One driven wheel of a small towing vehicle hangs on a sprung arm, with the motor on the arm's inner face and the reducer on its outer face. Datum: the wheel's axis at the motor's seat.

- Motor and reducer each have a 50 mm pilot, 4 mm long, and an 82 mm flange with four M5 screws on a 70 mm circle. The reducer's screws stand at 0 degrees, the motor's at 45.
- The reducer's input hub reaches 10 mm back from its seat.
- Pivot: 120 mm behind the axis and 32 below, a 12 mm pin in a fork with a 38.4 mm gap, from 21.2 mm inboard to 17.2 mm outboard. Two bushes, 14 mm outside and 12 long, with 1 mm flanges.
- Spring: 60 mm ahead, in the plane of the motor's seat, up to 216 N. It stands on a cup with a 28 mm flange and a 21.9 mm spigot; a 28 mm rubber stop meets the arm from below.
- Wheel: 102 mm outboard, 230 N of load and 300 N of pull.
- 100 of this hand a year.

Motor and reducer share one 50 mm bore, which keeps them in line. The plate is 16 mm thick: 10 for the reducer's hub, 4 for the motor's pilot and 2 between them. All eight M5 threads run right through it.

The wheel stands well outboard and twists the arm on its pivot. The two forces together, 378 N at 104 mm, give 39 N m. The pivot boss is therefore 36 mm long, longer than the plate is thick, and its bushes sit 25 mm apart. The twist alone then puts about 1.6 kN on each, or 11 MPa.

The spring acts at the plate's inner face, so the lug widens to 32 mm there, around a 22 mm hole. That gives the cup and the rubber stop a full seat. The lug's root bends with about 11 MPa.

6061-T6 is stiff enough at a low unsprung weight. A hundred a year do not pay for a casting pattern, so the arm is milled in three set-ups.

The part in FreeCAD (millimetres):

```python
"""Left swing arm. The origin is the wheel's axis at the motor's seat; x points to the rear, y down and z outboard.
AXLE_Z and PIVOT_Z are heights above the floor."""

import math

import FreeCAD as App
import Part
from FreeCAD import Vector

LEAD = 0.5  # lead-in chamfer
WHEEL_D = 140
AXLE_Z = WHEEL_D / 2
ARM_T = 16
ARM_END_D = 28
ARM_BOSS_W = 36
ARM_BOSS_D = 26
PIVOT_Y = 120
PIVOT_SEAT = 14
PIVOT_Z = 38  # low, since the tyre's pull unloads its wheel by PIVOT_Z / PIVOT_Y of itself
PIVOT_DROP = AXLE_Z - PIVOT_Z
SPRING_Y, LUG_L, LUG_T, LUG_ROOT, LUG_HOLE = -60, 74, 12, 43, 22
LUG_FILLET = 6.5
FLANGE_D = 82
FLANGE_PCD = 70
PILOT_D = 50


def bar(d, z0, z1, at=(0, 0)):
    """A round bar along z between two heights."""
    return Part.makeCylinder(d / 2, z1 - z0, Vector(at[0], at[1], z0))


def ring(pcd, count, start=0):
    return [(pcd / 2 * math.cos(math.radians(a)), pcd / 2 * math.sin(math.radians(a))) for a in range(start, start + 360, 360 // count)]


def polar(centre, r, angle):
    a = math.radians(angle)
    return Vector(centre[0] + r * math.cos(a), centre[1] + r * math.sin(a), 0)


def arc(centre, r, a0, a1):
    return Part.Arc(polar(centre, r, a0), polar(centre, r, (a0 + a1) / 2), polar(centre, r, a1)).toShape()


def line(p, q):
    return Part.LineSegment(p, q).toShape()


MOTOR_HOLES = ring(FLANGE_PCD, 4, 45)
NOSE_HOLES = ring(FLANGE_PCD, 4)
side = -1

back, pivot = ARM_T - ARM_BOSS_W, (PIVOT_Y, -side * PIVOT_DROP)
slope = math.degrees(math.atan2(pivot[1], pivot[0]))
lean = math.degrees(math.acos((FLANGE_D - ARM_END_D) / 2 / math.hypot(*pivot)))

# fillets between the lug and the eye
eye_r, end_r = FLANGE_D / 2, ARM_END_D / 2
fillet_y = LUG_T / 2 + LUG_FILLET
fillet_x = -math.sqrt((eye_r + LUG_FILLET) ** 2 - fillet_y ** 2)
turn = math.degrees(math.asin(fillet_y / (eye_r + LUG_FILLET)))

lug = [
    Vector(fillet_x, LUG_T / 2, 0),
    Vector(-LUG_L, LUG_T / 2, 0),
    Vector(-LUG_L, -LUG_T / 2, 0),
    Vector(fillet_x, -LUG_T / 2, 0),
]
plate = Part.Wire([
    arc((0, 0), eye_r, slope + lean, 180 - turn),
    arc((fillet_x, fillet_y), LUG_FILLET, -turn, -90),
    line(lug[0], lug[1]),
    line(lug[1], lug[2]),
    line(lug[2], lug[3]),
    arc((fillet_x, -fillet_y), LUG_FILLET, 90, turn),
    arc((0, 0), eye_r, 180 + turn, 360 + slope - lean),
    line(polar((0, 0), eye_r, slope - lean), polar(pivot, end_r, slope - lean)),
    arc(pivot, end_r, slope - lean, slope + lean),
    line(polar(pivot, end_r, slope + lean), polar((0, 0), eye_r, slope + lean)),
])
arm = Part.Face(plate).extrude(Vector(0, 0, ARM_T))

boss = bar(ARM_BOSS_D, back, 0, pivot)
block = Part.makeBox(LUG_L - LUG_ROOT - 3, LUG_T, ARM_T, Vector(-LUG_L, -LUG_T / 2, -ARM_T))
arm = arm.fuse([boss, block]).removeSplitter()

arm = arm.cut(bar(PIVOT_SEAT, back, ARM_T, pivot))
arm = arm.cut(bar(PILOT_D, 0, ARM_T))
rims = [e for e in arm.Edges if isinstance(e.Curve, Part.Circle) and round(2 * e.Curve.Radius, 2) in (PILOT_D, PIVOT_SEAT)]
arm = arm.makeChamfer(LEAD, rims)

holes = [bar(5, 0, ARM_T, p) for p in MOTOR_HOLES + NOSE_HOLES]
holes.append(Part.makeCylinder(LUG_HOLE / 2, 2 * LUG_T, Vector(SPRING_Y, -LUG_T, 0), Vector(0, 1, 0)))
arm = arm.cut(holes)

result = arm
Part.show(result)
```
